A valve's pilot coil has 3400 turns of 0.09 mm copper wire, and this part carries them round a 5.8 mm guide tube; with two coils to a valve, 100,000 are needed a year. From the coil's middle on the tube's axis, the steel yoke's legs stand at ±8.65 mm and the underside of its web 7.2 mm up, and two 0.6 mm solder posts must stand firmly 7.9 mm back at ±4.4 mm, reaching up to a circuit board at 8.7 mm, while the wire is wrapped on them and soldered. Vent air returns lengthwise just under the tube, the winding may carry 32 mA for good in surroundings of -5 to 50 °C, and the finished coil is moulded into a plastic jacket under pressure.

The wire has to fit between the yoke's legs, so each wall is only as thick as its task needs. The bobbin is injection moulded in PA6-GF30 V0: stiff enough for the jacket's melt, and slow to burn beside a winding that may stay live for good.

The barrel is 7.6 mm outside. Its bore is drafted from 5.9 to 6.2 mm, which clears the guide tube and leaves 0.7 mm of wall. A groove along the bottom of the bore lets the vent air back, with 0.5 mm left under it.

The cheeks are 12.9 mm square and stay 0.75 mm below the yoke's web. Between them is a room 15 mm long and 2.65 mm deep, 39.8 mm². The copper takes 3400 × 0.00636 = 21.6 mm², or 54%, a fill that layer winding can reach.

One cheek is 1.5 mm thick and holds the posts in 0.55 mm holes, 0.05 mm tight. The other is 0.8 mm, where such a hole would leave 0.125 mm a side.

The model, in CadQuery:

```python
"""Bobbin."""

from math import radians, tan
import cadquery as cq

DRAFT = 0.5
PLAY = 0.05
EYE_D = 5.9
BOBBIN_L = 17.3
BOBBIN_D = 7.6
CHEEK = 12.9
CHEEK_T = 0.8
POST_CHEEK_T = 1.5
POST_D = 0.6
POST_Y = 4.4
POST_Z = 4.3
WINDING_TO = BOBBIN_L / 2 - CHEEK_T
POST_X = (POST_CHEEK_T - BOBBIN_L) / 2
KEY_D = 1.4
KEY_Z = -2.6


def cheek(x, thickness):
    return (
        cq.Workplane("YZ", origin=(x, 0, 0))
        .rect(CHEEK, CHEEK)
        .extrude(thickness)
        .edges("|X")
        .fillet(1)
    )


end = BOBBIN_L / 2
body = (
    cq.Workplane("YZ", origin=(-end, 0, 0))
    .circle(BOBBIN_D / 2)
    .extrude(BOBBIN_L)
    .union(cheek(-end, POST_CHEEK_T))
    .union(cheek(WINDING_TO, CHEEK_T))
)

# its small end shuts on the pin of the jacket's mould
eye = (
    cq.Workplane("XY")
    .polyline([
        (-end, 0),
        (end, 0),
        (end, EYE_D / 2 + BOBBIN_L * tan(radians(DRAFT))),
        (-end, EYE_D / 2),
    ])
    .close()
    .revolve(360, (0, 0), (1, 0))
)

# the exhaust returns under the guide tube
key = cq.Workplane("YZ", origin=(-end, 0, KEY_Z)).circle(KEY_D / 2).extrude(BOBBIN_L)

posts = (
    cq.Workplane("XY", origin=(POST_X, 0, POST_Z))
    .pushPoints([(0, -POST_Y), (0, POST_Y)])
    .circle((POST_D - PLAY) / 2)
    .extrude(CHEEK - POST_Z)
)

result = body.cut(eye).cut(key).cut(posts)
```
